Acetylene at 0.3 bar passes through this hand valve on a pipe cutting carriage; it must be sound at 7 bar and suit acetylene. Gas comes up from a manifold's top face, through a socket 11.1 mm wide and 5.3 mm deep. It leaves upward to a hose union, M12 x 1 left-hand, with a 60° conical nose. The needle lies level, with an M8 x 0.75 thread, a 60° closing cone for a 3 mm seat, and an O-ring that runs in a 6 mm bore. The seat lies 25.5 mm inside the face where an M12 x 1 gland nut closes the stem. A 24 mm handwheel turns on the needle and needs finger room above the manifold. Build 1,000 a year.

The gas has to turn twice and cross the seat between the turns. I set the inlet leg 6 mm to one side of the outlet, so the 3 mm seat fits between their two 4 mm bores. The needle's axis stands 24 mm above the manifold, which leaves 12 mm under the wheel's rim.

Three arms on a small ball would waste much bar, so the body is hot forged, parted through all the arms, with about 1 mm of stock on the threaded arms. CW617N forges well, and its 58 % copper suits acetylene.

An 11 mm spigot is brazed into the manifold. Seat and O-ring bore are reamed in line, so the cone closes squarely. A 15° cone leads the O-ring from the 7.3 mm thread core into its 6 mm bore without cutting it. The thinnest wall, 1.25 mm, lies between the gland thread's relief and the needle's thread.

The model, in build123d:

```python
"""Fuel valve body, with a left-hand outlet. The origin is where the needle's and the outlet's axes cross, 24 mm above the manifold's top face."""

import functools
import math
from build123d import *

PITCHES = {3: 0.5, 4: 0.7, 5: 0.8, 6: 1, 8: 1.25, 10: 1.5, 12: 1.75, 16: 2}
EDGE = 0.5  # lead-in chamfer
RELIEF = 2  # width of the groove behind a thread
SMALL = dict(thread=12, pitch=1, length=9, seat=9, bore=4, nose=10.8, neck=9, af=14, nut=12, barb=6, hose=12, ferrule=19)  # M12 x 1
VALVE_BALL, VALVE_LEG_D, VALVE_LEG_L, VALVE_OFFSET, VALVE_SPIGOT, VALVE_OUT, VALVE_BOSS_D, VALVE_BOSS_L = 19, 14, 24, 6, (11, 5), 21, 14, 23
VALVE_FOOT_D, VALVE_FOOT_AT = 16, 12  # the leg steps out below the ball
VALVE_SEAT_X, VALVE_SEAT_D, VALVE_SEAT_TO, VALVE_CHAMBER, VALVE_CHAMBER_TO = -2.5, 3, -5, 6, 9  # seat and chamber are reamed in line
VALVE_LEAD_IN = 15  # degrees a side: the cone that leads the O-ring from the thread's core into the chamber
VALVE_THREAD, VALVE_PITCH, VALVE_TAP = 8, 0.75, 10.3


def half_section(*corners):
    """Half of a turned piece about Z, from corners (diameter, z); a third number chamfers that corner."""
    with BuildSketch(Plane.XZ) as half:
        Polygon(*[(c[0] / 2, c[1]) for c in corners], align=None)
        for c in corners:
            if len(c) > 2:
                chamfer(half.vertices().sort_by_distance((c[0] / 2, c[1], 0))[0], c[2])
    return half.sketch


def point(d):
    """Length of a 118 degree drill's point."""
    return d / 2 / math.tan(math.radians(59))


def core(d, pitch=None):
    """The tap drill."""
    return round(d - (pitch or PITCHES[d]) + 0.001, 1)


def on(origin, normal, x_dir=None):
    return Locations(Plane(origin=origin, x_dir=x_dir, z_dir=normal))


def cone_depth(d, size):
    """Where the 60 degree seat has that diameter."""
    return (d - size["seat"]) / 2 / math.tan(math.radians(30))


def thread_floor(size):
    return round(size["thread"] - 1.5 * size["pitch"], 1)


VALVE_STOCK, VALVE_OUT_THREAD, VALVE_GLAND_THREAD = 1, 8, 7
VALVE_CORE_TO = VALVE_CHAMBER_TO + (core(VALVE_THREAD, VALVE_PITCH) - VALVE_CHAMBER) / 2 / math.tan(math.radians(VALVE_LEAD_IN))


@functools.cache
def valve_forging():
    """Parted on y = 0. The needle lies along X, the outlet on Z, the inlet leg beside it."""
    with BuildPart() as forging:
        with Locations((-VALVE_OFFSET / 2, 0, 0)):
            Sphere(VALVE_BALL / 2 + 1, rotation=(90, 45, 0))
        for start, way, d, length in (((0, 0, 0), (1, 0, 0), VALVE_BOSS_D, VALVE_BOSS_L), ((0, 0, 0), (0, 0, 1), VALVE_BOSS_D + 0.2, VALVE_OUT),
                                      ((-VALVE_OFFSET, 0, 0), (0, 0, -1), VALVE_LEG_D + 0.4, VALVE_LEG_L + VALVE_SPIGOT[1])):
            with on(start, way):
                add(stalk(d, length + VALVE_STOCK))
        with on((-VALVE_OFFSET, 0, -VALVE_FOOT_AT), (0, 0, -1)):
            add(valve_foot())
    return forging.part


def valve_foot():
    step, length = (VALVE_FOOT_D - VALVE_LEG_D) / 2, VALVE_LEG_L - VALVE_FOOT_AT + VALVE_STOCK
    with BuildPart() as foot:
        revolve(half_section((0, 0), (VALVE_LEG_D, 0), (VALVE_FOOT_D, step), (VALVE_FOOT_D, length - step), (VALVE_LEG_D, length), (0, length)), Axis.Z)
    return foot.part


def stalk(d, length):
    """A round arm of a forging, its end domed for draft."""
    with BuildPart() as arm:
        revolve(half_section((0, 0), (d, 0), (d, length - 0.5), (d - 2, length + 0.2), (0, length + 1)), Axis.Z)
    return arm.part


def valve_cuts():
    """What the lathe takes off each arm, about that arm's own Z: the plane, and one outline for inside and outside."""
    d, groove, far = SMALL["thread"], thread_floor(SMALL), VALVE_BOSS_D + 4
    leg, spigot, drill = VALVE_LEG_L + VALVE_SPIGOT[1], VALVE_SPIGOT[0], core(VALVE_THREAD, VALVE_PITCH)
    thread = lambda end, start: [(d, end - start), (groove, end - start), (groove, end - start - RELIEF), (far, end - start - RELIEF), (far, end + 4), (0, end + 4)]
    outlet = [(0, 0), (SMALL["bore"], point(SMALL["bore"])), (SMALL["bore"], VALVE_OUT + cone_depth(SMALL["bore"], SMALL)), (SMALL["seat"], VALVE_OUT),
              (d, VALVE_OUT, 0.7), *thread(VALVE_OUT, VALVE_OUT_THREAD)]
    needle = [(0, VALVE_SEAT_TO - point(VALVE_SEAT_D)), (VALVE_SEAT_D, VALVE_SEAT_TO), (VALVE_SEAT_D, VALVE_SEAT_X), (VALVE_CHAMBER, VALVE_SEAT_X),
              (VALVE_CHAMBER, VALVE_CHAMBER_TO), (drill, VALVE_CORE_TO), (drill, VALVE_BOSS_L - VALVE_TAP), (VALVE_THREAD, VALVE_BOSS_L - VALVE_TAP),
              (VALVE_THREAD, VALVE_BOSS_L), (d, VALVE_BOSS_L, 0.7), *thread(VALVE_BOSS_L, VALVE_GLAND_THREAD)]
    inlet = [(0, -2 - point(SMALL["bore"])), (SMALL["bore"], -2), (SMALL["bore"], leg), (spigot, leg, EDGE), (spigot, VALVE_LEG_L), (far, VALVE_LEG_L),
             (far, leg + 4), (0, leg + 4)]
    return {"outlet": (Plane.XY, outlet), "needle": (Plane((0, 0, 0), (0, 1, 0), (1, 0, 0)), needle),
            "inlet": (Plane((-VALVE_OFFSET, 0, 0), (1, 0, 0), (0, 0, -1)), inlet)}


with BuildPart() as body:
    add(valve_forging())
    for plane, outline in valve_cuts().values():
        revolve(plane * half_section(*outline), Axis(plane.origin, plane.z_dir), mode=Mode.SUBTRACT)

result = body.part
```
